Under the belly of a 1.5 kg drone goes a cushion for hard landings. Positions in mm from the middle of the control stack, y to the nose.

- It is fixed to the pocketed underside of a metal plate, 47 wide at its waist. Between the pockets, glue finds only ribs 1.2 to 2 wide, the plate's rim and the land round each arm screw. Flat ground is 4.5 below that face when the craft stands, and the cushion must not touch it then.
- Arm screws, heads 5.7 across and 1.65 high, are at (±17.5, 30.0) and (±13.4, -38.1). They are undone in the field with the cushion in place.
- Electronics screws are reached through holes in the plate: 6 across on a 30.5 square, 4.5 across on a 20 square, and 4.5 across at (±18, 0) and (0, ±18).
- More screw heads, 5.7 across, stand at (±17.7, 43.5) and (±16, -62.5).
- Farther out, four screw heads at (±17.7, 79.5) and (±16, -128) and two screw ends, in nuts, at (±15.3, -77.3) reach 3 below the plate.
- Wet grass and paving; it will be replaced now and then.
- Quantity: 300 a year.

A 3 mm foam layer leaves 1.5 to the ground and is deeper than the 1.65 screw heads, so the foam meets the ground before they do. But it is only level with the four heads at nose and tail and the two screw ends, which reach 3 down: in a flat hard landing metal would strike together with the foam, which would then cushion nothing. The frame's designer is therefore asked to give those four screws button heads 1.65 high, and to turn the other two round, with such heads below and their nuts above. The foam can then give 3 - 1.65 = 1.35 before metal lands. Self-adhesive sheet, cut by laser, needs no screws and is easily replaced.

The pad is 46 wide, just inside the plate's waist. It runs from y = 39 to -46, which keeps it clear of the screw heads ahead and behind, and its rear corners are cut off by 4, so that they are less likely to peel. The rear corners, though, and most of the front and rear edges (27 of the front one's 38) lie over the plate's pockets, where nothing holds them and grass can lift them. The plate's designer is therefore asked for solid lands 5 wide under these edges and corners.

Holes of 6.5 free the rear arm screws and the 30.5 square; holes of 4.5 free the 20 square and the two middle points at (0, ±18). At (±18, 0) a hole would leave only a strip of under 3 mm to the pad's edge, which would tear. There the pad has open notches instead, 7 wide. Holes for the front arm screws would leave still less, 2.2, so these screws have open notches too, 6.5 wide. Ahead of them the pad ends at x = ±19, on solid plate. Farther out, with corners cut off like the rear ones, only tips would be left, 1.8 wide at their ends and over a pocket, which would lift and tear. The notches' own edges lie over pockets or just beside them, except ahead of the front arm screws, so the plate's designer is asked for lands 5 wide there as well.

CAD program (OpenSCAD, mm):

```openscad
// Belly pad.

$fn = 96;
eps = 0.01;

pad_t = 3;
sides = [1, -1];  // right, left
m2_head_clear = 4.5;
motor_diagonal = 300;
// arms: x, y, sweep, distance from the motor to the inner bolt
front = [117, 58.5, 16, 103.5];
rear_motor_x = 116;
rear = [rear_motor_x, front.y - sqrt(pow(motor_diagonal, 2) - pow(front.x + rear_motor_x, 2)), -42, 138];
stack_squares = [20, 25.5, 30.5];  // flight controller and transmitter patterns: M2, M2, M3
pad_r = 0.6;
belly_x = 23;
belly_front = 39;
belly_rear = -46;
belly_corner = 4;
belly_front_x = 19;  // ahead of the front arm screws, on solid plate
belly_notch_w = 7;
belly_hole_d = 6.5;  // round the screws' heads

// The place of a point of the right arm, given from its motor centre.
function on_arm(arm, along) = [arm.x + along * cos(arm[2]), arm.y + along * sin(arm[2])];

// Each point and its twin on the left side.
function pairs(points) = [for (p = points, side = sides) [side * p.x, p.y]];

function square_points(side) = pairs([[side / 2, side / 2], [side / 2, -side / 2]]);

// The corners of an outline that is symmetric about the Y axis, from its right half.
function about_y(half) = concat(half, [for (i = [len(half) - 1 : -1 : 0]) [-half[i].x, half[i].y]]);

// A face through corners, with its inner and outer corners rounded.
module outline(corners, radius) {
    offset(r = radius) offset(delta = -radius)
        offset(r = -radius) offset(delta = radius)
            polygon(corners);
}

module holes(d, places) {
    for (p = places)
        translate([p.x, p.y, -eps])
            cylinder(d = d, h = pad_t + 2 * eps);
}

half_diagonal = stack_squares[1] / sqrt(2);

notch_x = half_diagonal - belly_notch_w / 2;
arm_screw = on_arm(front, -front[3]);  // in open notches: holes would leave strips that tear
arm_notch_x = arm_screw.x - belly_hole_d / 2;
arm_notch_front = arm_screw.y + belly_hole_d / 2;
arm_notch_rear = arm_screw.y - belly_hole_d / 2;
edge = [
    [belly_front_x, belly_front],
    [belly_front_x, arm_notch_front],
    [arm_notch_x, arm_notch_front],
    [arm_notch_x, arm_notch_rear],
    [belly_x, arm_notch_rear],
    [belly_x, belly_notch_w / 2],
    [notch_x, belly_notch_w / 2],
    [notch_x, -belly_notch_w / 2],
    [belly_x, -belly_notch_w / 2],
    [belly_x, belly_rear + belly_corner],
    [belly_x - belly_corner, belly_rear]
];

difference() {
    linear_extrude(height = pad_t)
        outline(about_y(edge), pad_r);
    holes(belly_hole_d, concat(square_points(stack_squares[2]), pairs([on_arm(rear, -rear[3])])));
    holes(m2_head_clear, concat(square_points(stack_squares[0]), [[0, half_diagonal], [0, -half_diagonal]]));
}
```
